4,000 wheel rims a year are needed for a small rover used on floors, gravel and grass. Datum: the tyre's middle plane, outward positive.

The rubber tyre has two beads, each 4.9 mm wide and 63.2 mm in bore, with outer faces at ±25.15 mm. They are stretched on and glued. A foam ring between them, 68.1 mm in bore, stands on the rim's ribs and carries the load; the tyre holds no pressure, and air must pass in and out as it flexes.

The rim is driven by a metal hub with a 12 mm hexagon, ending at +3 mm and reaching back to -4 mm. An M4 cap screw with a 12 mm washer holds it from outside and pulls with 750 N.

The wheel carries up to 22 N, 22 N sideways at the ground 60 mm below, and 0.45 N m. The gearmotor's screw heads stand at -37 mm, so stay outboard of them.

Moulding pays here because the alternative is machining 4,000 rims a year. ABS is tough and moulds well at a 2 mm wall.

The barrel is 54 mm wide. Its bore is narrowest, 55 mm, at the back of the spokes and opens to 60 mm at both mouths, so the mould halves part there and draw freely. The 64 mm bead seats lie between a 69 mm lip and a 68 mm rib. Those are undercuts, so two side splits form them. The splits also carry the pins for two 2 mm vents that let the tyre breathe.

Five spokes, 10.5 mm wide, are hollow behind to keep their walls at 2 mm. The hexagon socket is 12.25 mm across flats and 6 mm deep. Its 3 mm floor takes the screw: 750 N over the washer's 99 mm² is 7.6 MPa, low enough for ABS. The pads and ribs on the spokes and the sham bolts are decoration.

The model, in build123d:

```python
"""Rim."""

import functools
import math
from build123d import *

RIM_HALF = 27
LIP_R = 34.5
LIP_T = 1.8
LIP_GROOVE = (32.3, 33.3, 0.4)  # from, to, deep
SEAT_R = 32  # bead seat
BEAD_W = 5
BEAD_RIB_R = 34
BEAD_RIB_T = 1.6
BEAD_TAPER = 0.15  # draft on the flanks of lip and rib
BARREL_WALL = 2
MOUTH_R = 30
MOUTH_CHAMFER = 1.5
WAIST_R = 27.5
WAIST_Z = 6  # back of the spokes
SPOKES = 5
SPOKE_W = 10.5
SPOKE_FACE_Z = 12  # at the screw well
SPOKE_RISE = 4.5  # from there to the barrel
SPOKE_WALL = 2  # the spokes are hollow behind
WINDOW_TIP_R = 3
SPOKE_BLEND = 1  # along the windows and round the screw well
SPOKE_PAD = (12.5, 1.6)  # width and height of the pad that runs from each spoke up the barrel
SPOKE_RIB = (3.6, 24.5)  # width of the rib on it, and the radius at its foot
STUD = (4.6, 20)  # diameter and top of the sham bolt in each window
WELL_R = 8.5
WELL_FLOOR = 3
NAVE_R = 10.6
SOCKET_BOSS_R = 9
HEX = 12  # 12 mm model car wheel hexagon
HEX_PLAY = 0.25
HEX_DEPTH = 6
M4_CLEAR = 4.3
DRAFT = 1.5
VENT_D = 2  # two holes through the barrel let the tyre breathe
VENT_Z = -8


def sin(degrees):
    return math.sin(math.radians(degrees))


def tan(degrees):
    return math.tan(math.radians(degrees))


def turned(points):
    """A closed profile of (radius, z) points, to revolve about Z."""
    with BuildSketch(Plane.XZ) as profile:
        with BuildLine():
            Polyline(*points, close=True)
        make_face()
    return profile.sketch


def barrel_inside(z):
    """Radius of the barrel's bore, which opens from the waist to both mouths."""
    end = math.copysign(RIM_HALF, z - WAIST_Z)
    return WAIST_R + (MOUTH_R - WAIST_R) * (z - WAIST_Z) / (end - WAIST_Z)


def spoke_face(r):
    """Height of the spokes' dished face."""
    return SPOKE_FACE_Z + SPOKE_RISE * (r - WELL_R) / (WAIST_R - WELL_R)


def barrel_profile():
    seat_out = RIM_HALF - LIP_T
    seat_in = seat_out - BEAD_W
    rib_in = seat_in - BEAD_RIB_T
    groove_from, groove_to, groove_deep = LIP_GROOVE
    points = []
    for way in (1, -1):
        half = [(barrel_inside(way * (RIM_HALF - MOUTH_CHAMFER)), RIM_HALF - MOUTH_CHAMFER), (MOUTH_R + MOUTH_CHAMFER, RIM_HALF),
                (groove_from, RIM_HALF), ((groove_from + groove_to) / 2, RIM_HALF - groove_deep), (groove_to, RIM_HALF),
                (LIP_R - groove_deep, RIM_HALF), (LIP_R, RIM_HALF - groove_deep), (LIP_R, seat_out + BEAD_TAPER), (SEAT_R, seat_out), (SEAT_R, seat_in),
                (BEAD_RIB_R, seat_in - BEAD_TAPER), (BEAD_RIB_R, rib_in + 2 * BEAD_TAPER), (barrel_inside(way * rib_in) + BARREL_WALL, rib_in)]
        points += [(r, way * z) for r, z in half[::way]] + [(WAIST_R + BARREL_WALL * (way > 0), WAIST_Z)]
    return turned(points)


@functools.cache
def closed_rim():
    """The rim without its vents."""
    socket_top = WAIST_Z - WELL_FLOOR
    reach = WAIST_R + BARREL_WALL / 2
    with BuildPart() as star:  # five dished spokes round the screw well, the first along +x
        revolve(turned([(WELL_R - 0.3, WAIST_Z), (reach, WAIST_Z), (reach + 0.8, spoke_face(reach + 0.8)), (WELL_R, SPOKE_FACE_Z)]), Axis.Z)
        with BuildSketch(Plane.XY.offset(WAIST_Z), mode=Mode.PRIVATE) as window:
            apex = SPOKE_W / 2 / sin(180 / SPOKES)
            Polygon((apex, 0), (LIP_R, -(LIP_R - apex) * tan(180 / SPOKES)), (LIP_R, (LIP_R - apex) * tan(180 / SPOKES)), align=None)
            fillet(window.vertices().sort_by(Axis.X)[0], WINDOW_TIP_R)
        with BuildPart(mode=Mode.PRIVATE) as opening:
            extrude(window.sketch, amount=RIM_HALF, taper=-DRAFT)
        with PolarLocations(0, SPOKES, 180 / SPOKES):
            add(opening.part, mode=Mode.SUBTRACT)
        dish = star.faces().sort_by(SortBy.AREA).filter_by(GeomType.CONE)[-1]
        fillet([edge for edge in dish.edges() if math.hypot((edge @ 0.5).X, (edge @ 0.5).Y) < WAIST_R], SPOKE_BLEND)

    with BuildPart() as pocket:
        with BuildSketch(Plane.XY.offset(WAIST_Z)):
            with Locations(((NAVE_R + WAIST_R) / 2, 0)):
                RectangleRounded(WAIST_R - NAVE_R - 1, SPOKE_W - 2 * SPOKE_WALL, 1.5)
        extrude(amount=SPOKE_FACE_Z, taper=DRAFT)
        revolve(turned([(WELL_R, WAIST_Z), (reach, WAIST_Z), (reach, spoke_face(reach) - SPOKE_WALL), (WELL_R, SPOKE_FACE_Z - SPOKE_WALL)]), Axis.Z, mode=Mode.INTERSECT)

    foot, top = spoke_face(SPOKE_RIB[1]) - 1, RIM_HALF - MOUTH_CHAMFER
    with BuildPart() as trim:  # pad and rib that carry each spoke up the barrel
        with BuildSketch(Plane.XY.offset(WAIST_Z)):
            with Locations((WAIST_R, 0)):
                Rectangle(LIP_R / 2, SPOKE_PAD[0])
        extrude(amount=top - WAIST_Z, taper=DRAFT)
        revolve(turned([(WAIST_R - SPOKE_PAD[1], WAIST_Z), (WAIST_R + 1, WAIST_Z), (barrel_inside(top) + 1, top),
                        (barrel_inside(top - 1) - SPOKE_PAD[1], top - 1)]), Axis.Z, mode=Mode.INTERSECT)
        with BuildSketch(Plane.XY.offset(foot)):
            with Locations((SPOKE_RIB[1], 0)):
                Rectangle(WAIST_R + 1.5 - SPOKE_RIB[1], SPOKE_RIB[0] + 1, align=(Align.MIN, Align.CENTER))
        with BuildSketch(Plane.XY.offset(top + 0.5)):
            with Locations((MOUTH_R - 1.6, 0)):
                Rectangle(2.6, SPOKE_RIB[0], align=(Align.MIN, Align.CENTER))
        loft()

    with BuildPart() as stud:
        with BuildSketch(Plane.XY.offset(WAIST_Z)):
            with Locations((WAIST_R - 0.4, 0)):
                Circle(STUD[0] / 2)
        with BuildSketch(Plane.XY.offset(STUD[1])):
            with Locations((barrel_inside(STUD[1]) - 0.4, 0)):
                Circle(STUD[0] / 2 - 0.3)
        loft()
        fillet(stud.edges().group_by(Axis.Z)[-1], 1)

    with BuildPart() as rim:
        revolve(barrel_profile(), Axis.Z)
        add(star.part)
        with PolarLocations(0, SPOKES):
            add(trim.part)
            add(pocket.part, mode=Mode.SUBTRACT)
        with PolarLocations(0, SPOKES, 180 / SPOKES):
            add(stud.part)
        revolve(turned([(M4_CLEAR / 2, WAIST_Z), (M4_CLEAR / 2, socket_top - HEX_DEPTH), (SOCKET_BOSS_R, socket_top - HEX_DEPTH),
                        (SOCKET_BOSS_R + HEX_DEPTH * tan(DRAFT), socket_top), (NAVE_R - 0.4, WAIST_Z)]), Axis.Z)
        with BuildSketch(Plane.XY.offset(socket_top)):
            RegularPolygon((HEX + HEX_PLAY) / 2, 6, major_radius=False)
        extrude(amount=-HEX_DEPTH, mode=Mode.SUBTRACT)
        mouth = rim.faces().filter_by(Plane.XY).filter_by_position(Axis.Z, socket_top - HEX_DEPTH - 0.1, socket_top - HEX_DEPTH + 0.1)[0]
        chamfer(mouth.inner_wires()[0].edges(), 0.4)
        well = rim.faces().filter_by(Plane.XY).filter_by_position(Axis.Z, WAIST_Z - 0.1, WAIST_Z + 0.1).sort_by_distance((0, 0, WAIST_Z))[0]
        fillet(well.outer_wire().edges(), SPOKE_BLEND)
    return rim.part


@functools.cache
def make_rim():
    closed = closed_rim()
    with BuildPart() as rim:
        add(closed)
        with BuildSketch(Plane.YZ):
            with Locations((0, VENT_Z)):
                Circle(VENT_D / 2)
        extrude(amount=LIP_R, both=True, mode=Mode.SUBTRACT)
    return rim.part


result = make_rim()
```
